We need the hub at the top of a helicopter's main shaft. The datum is the shaft's top end. The shaft is 3.5 mm thick, with a 1.65 mm cross hole 2.7 mm below the top, square to the blades.

The blade spindle, 2.5 mm thick, crosses 16.3 mm above the datum in two rubber rings, 4.6 mm outside and 2.5 mm long. Their outer faces lie 7.7 mm from the axis, where the blade grips' spacers begin. A seesaw 6 mm wide and 5 mm high passes through the hub 3.6 mm above the datum, square to the spindle. It rocks 15 degrees each way on two 2 x 4 x 1.2 mm bearings, from 3.3 to 4.5 mm either side.

Two 1 mm pins hang from the underside, 3.3 mm from the axis and 25 degrees off the spindle's line, clockwise seen from above. A button is screwed on top. Control links pass, so stay within 4 mm of the axis across the spindle. Beside the seesaw its lever pivots swing past, so stay within 2.9 mm there.

It carries 0.33 N·m and 10 N of lift at 4,250 rpm, without slip or wobble. 2,000 a year.

No wobble means that the shaft's bore must be true to the outside, so the housing is turned and reamed from 6061-T6 bar, then milled from four sides.

The top is a block 15.4 x 7 x 7 mm. A 3.2 mm hole clears the spindle, and 4.5 mm pockets squeeze the rubber rings slightly. The lower body is 10.4 mm across, flattened to 5.6 mm, which clears the seesaw's lever pivots by about 0.1 mm each side.

A window of 6.4 x 7.2 mm lets the seesaw rock. The 4.03 mm bore for its bearings leaves only about 0.8 mm of metal each side, in walls that carry all the lift and torque, so this is the place to test first.

The foot takes 5.3 mm of shaft. A 0.5 mm slit, 5.8 mm deep, splits it, so the cross bolt both takes the drive from the shaft and clamps the foot on it without play. Two 1.05 mm holes, 3 mm deep and beside the slit, hold the pins. The top has an M1.6 thread for the button.

CAD program (FreeCAD, mm):

```python
"""Head housing. The foot is slit, so that the cross bolt clamps it on the shaft.

The shaft's top end, the brief's datum, lies at z = 131.7; z points up and x along the spindle.
"""

import FreeCAD as App
import Part
from FreeCAD import Vector

X, Y, Z = Vector(1, 0, 0), Vector(0, 1, 0), Vector(0, 0, 1)
SCREW = 1.6
BOND = 0.03
LEVER_BEARING_D = 4
BLADE_Z = 148
FLYBAR_Z = 135.3
SHAFT_D = 3.5
HEAD_HALF, HEAD_H, HEAD_NECK_D, HEAD_BODY_D, HEAD_FLAT = 7.7, 7, 6, 10.4, 2.8
HEAD_BODY_Z, HEAD_BOLT_Z, HEAD_SLOT = (126.4, 140.2), 129, (6.4, 7.2)
HEAD_SLIT = (0.5, 5.8)  # width and depth
DAMPER_D = 4.5
DAMPER_L = 2.5
WASHOUT_PINS = (3.3, -25)
WASHOUT_PIN_IN = 3
LEVER_BORE = LEVER_BEARING_D + BOND


def bore(piece, holes):
    """Takes the holes out of the piece; threads stay plain at their major diameter."""
    for at, along, depth, d in holes:
        piece = piece.cut(Part.makeCylinder(d / 2, depth + 0.01, at - along * 0.01, along))
    return piece


def half_section(points):
    """The (radius, z) outline of a turned shape."""
    outline = [Vector(r, 0, z) for r, z in points]
    return Part.Face(Part.makePolygon(outline + outline[:1]))


def polar(radius, degrees):
    return App.Rotation(Z, degrees).multVec(Vector(radius, 0, 0))


HEAD_TOP = BLADE_Z + HEAD_H / 2
HEAD_HOLES = [
    (Vector(-HEAD_HALF, 0, BLADE_Z), X, 2 * HEAD_HALF + 1, 3.2),
    *((Vector(side * HEAD_HALF, 0, BLADE_Z), X * -side, DAMPER_L, DAMPER_D) for side in (-1, 1)),
    (Vector(-HEAD_BODY_D / 2, 0, FLYBAR_Z), X, HEAD_BODY_D + 2, LEVER_BORE),
    (Vector(0, -HEAD_FLAT, HEAD_BOLT_Z), Y, 2 * HEAD_FLAT + 0.6, 1.65),
    *((polar(*WASHOUT_PINS) * side + Z * HEAD_BODY_Z[0], Z, WASHOUT_PIN_IN, 1.05) for side in (-1, 1)),
    (Vector(0, 0, HEAD_TOP), Z * -1, 2.8, SCREW),
]


def head_blank():
    foot, shoulder, under, rim = *HEAD_BODY_Z, BLADE_Z - HEAD_H / 2, HEAD_HALF + 0.7
    body, neck = HEAD_BODY_D / 2, HEAD_NECK_D / 2
    return half_section([(SHAFT_D / 2, foot), (body - 0.4, foot), (body, foot + 0.4), (body, shoulder - 0.8), (body - 0.8, shoulder), (neck, shoulder), (neck, under), (rim - 2, under),
                         (rim, under + 0.8), (rim, HEAD_TOP - 0.8), (rim - 2, HEAD_TOP), (0, HEAD_TOP), (0, FLYBAR_Z), (SHAFT_D / 2, FLYBAR_Z)])


def head_window():
    width, height = HEAD_SLOT
    window = Part.makeBox(width, 2 * HEAD_H, height, Vector(-width / 2, -HEAD_H, FLYBAR_Z - height / 2))
    return window.makeFillet(0.8, [e for e in window.Edges if e.BoundBox.YLength > HEAD_H])


foot = HEAD_BODY_Z[0]
housing = head_blank().revolve(Vector(0, 0, 0), Z, 360)
housing = housing.common(Part.makeBox(2 * HEAD_HALF, HEAD_H, 30, Vector(-HEAD_HALF, -HEAD_H / 2, foot)))
for side in (-1, 1):
    housing = housing.cut(Part.makeBox(12, 2, BLADE_Z - HEAD_H / 2 - foot, Vector(-6, side * (HEAD_FLAT + 1) - 1, foot)))
housing = housing.cut(head_window())
slit_length = HEAD_BODY_D + 1
housing = housing.cut(Part.makeBox(slit_length, *HEAD_SLIT, Vector(-slit_length / 2, -HEAD_SLIT[0] / 2, foot)))
housing = bore(housing, HEAD_HOLES)

result = housing.removeSplitter()
Part.show(result)
```
